- Keeps a coiled cable at the rear edge of a cart: 1 kg, 30 mm thick.
- It hangs on an upright flange of 1 mm steel, 25 mm wide, with about 0.08 mm of paint on each face.
- The flange has two 10 mm square holes on its centre line, 38 mm apart, one above the other. Datum: the upper hole's centre.
- Behind the flange 11 mm is free.
- It goes on and comes off by hand, without tools, but must not jump out when the cart rolls over a sill.
- Needed: 4,000 a year, painted like the cart.

Two tabs, lanced from the back plate, go through the square holes and drop behind the flange, so there is no screw. They are 8 mm wide, an easy fit in 10 mm holes.

The paint decides the fit. Between plate and tab there is 1.7 mm. The painted flange takes 1.16 and the hook's own paint 0.16, which leaves 0.38. A pip 0.45 mm high therefore has to be pushed past, and clicks into the lower hole. The fit does depend on the paint: a thin coat loses the click and a thick one makes it stiff.

It is 1.5 mm DC01, 25 mm wide like the flange. Ten newtons at 41 mm stress the plate beside a tab's slot, 17 mm of metal, to about 64 MPa. The shelf leaves 39 mm for the cable behind a flared lip. A small two-station die forms the tabs and pip and blanks the outline; a brake folds it.

The model, in FreeCAD:

```python
"""Cable hook, as it hangs. x = 0 is the holes' centre line, y = 0 the flange's outer face, with the cart toward +y.
z = 0 is the shelf's top, 63.2 mm below the upper hole's centre."""

from math import cos, radians, sin, tan

import FreeCAD as App
import Part
from FreeCAD import Vector

T = 1  # the cart's flange
T_HOOK = 1.5  # the hook
PEG_PITCH = 38
HOOK_W, HOOK_LEG, HOOK_REACH, HOOK_LIP, HOOK_TAB = 25, 70, 42, 27, 9  # HOOK_TAB: top edge to the first tab's root
FLARE, FLARE_ANGLE, CORNER_R = 10, 30, 5
TAB_W, TAB_L, TAB_STEP = 8, 10, T_HOOK + T + 0.7  # lanced tabs for the 10 mm square holes
PIP_D = 2
PIP_RISE = 4.5
HOOK_PIP_H = 0.45  # kept low, as the hook's own powder coat narrows the gap under its tabs


def polar(length, angle):
    return Vector(0, length * cos(radians(angle)), length * sin(radians(angle)))


def prism(outline, width):
    """A (y, z) outline, extruded along x and centred on x = 0."""
    points = [Vector(-width / 2, y, z) for y, z in outline]
    return Part.Face(Part.makePolygon(points + points[:1])).extrude(Vector(width, 0, 0))


def fillet(shape, radius, middles):
    """Rounds the edges that have their middles at the given points."""
    edges = [e for e in shape.Edges if any(e.CenterOfMass.distanceToPoint(m) < 1e-3 for m in middles)]
    return shape.makeFillet(radius, edges)


def hanger(width, t, leg, reach, lip):
    """A shelf on z = 0 that reaches toward -y, with a flared lip; its leg lies against y = 0 and ends at z = leg."""
    knee = Vector(0, t / 2 - reach, lip)
    tip = knee + polar(FLARE, 90 + FLARE_ANGLE)
    half = polar(t / 2, FLARE_ANGLE)
    mitre = t / 2 * tan(radians(FLARE_ANGLE / 2))
    outline = [
        (0, leg), (0, -t), (-reach, -t), (-reach, lip - mitre), (tip.y - half.y, tip.z - half.z),
        (tip.y + half.y, tip.z + half.z), (t - reach, lip + mitre), (t - reach, 0), (-t, 0), (-t, leg),
    ]
    body = prism(outline, width)
    # bends: inner radius t, outer radius 2 t
    body = fillet(body, 2 * t, [Vector(0, 0, -t), Vector(0, -reach, -t), Vector(0, t - reach, lip + mitre)])
    body = fillet(body, t, [Vector(0, -t, 0), Vector(0, t - reach, 0), Vector(0, -reach, lip - mitre)])
    # corners of the lip and the leg
    body = fillet(body, CORNER_R, [Vector(x, tip.y, tip.z) for x in (-width / 2, width / 2)])
    return fillet(body, CORNER_R / 2, [Vector(x, -t / 2, leg) for x in (-width / 2, width / 2)])


plate = hanger(HOOK_W, T_HOOK, HOOK_LEG, HOOK_REACH, HOOK_LIP)
upper = HOOK_LEG - HOOK_TAB
pip_h = HOOK_PIP_H

t, mitre, lower = T_HOOK, T_HOOK / 2 * tan(radians(22.5)), upper - PEG_PITCH
end = TAB_STEP * (2**0.5 - 1) - TAB_L

window = Part.makeBox(TAB_W, t, TAB_L, Vector(-TAB_W / 2, -t, -TAB_L))
tab = prism(
    [(-t, t), (-t, -mitre), (TAB_STEP - t, -TAB_STEP - mitre), (TAB_STEP - t, end), (TAB_STEP, end),
     (TAB_STEP, mitre - TAB_STEP), (0, mitre), (0, t)],
    TAB_W,
)

hook = plate
for root in (upper, lower):
    hook = hook.cut(window.translated(Vector(0, 0, root))).fuse(tab.translated(Vector(0, 0, root)))

pip = Part.makeCone(PIP_D / 2 + pip_h, PIP_D / 2, pip_h, Vector(0, 0, lower + PIP_RISE), Vector(0, 1, 0))
hook = hook.fuse(pip).cut(pip.translated(Vector(0, -t, 0)))

result = hook.removeSplitter()
Part.show(result)
```
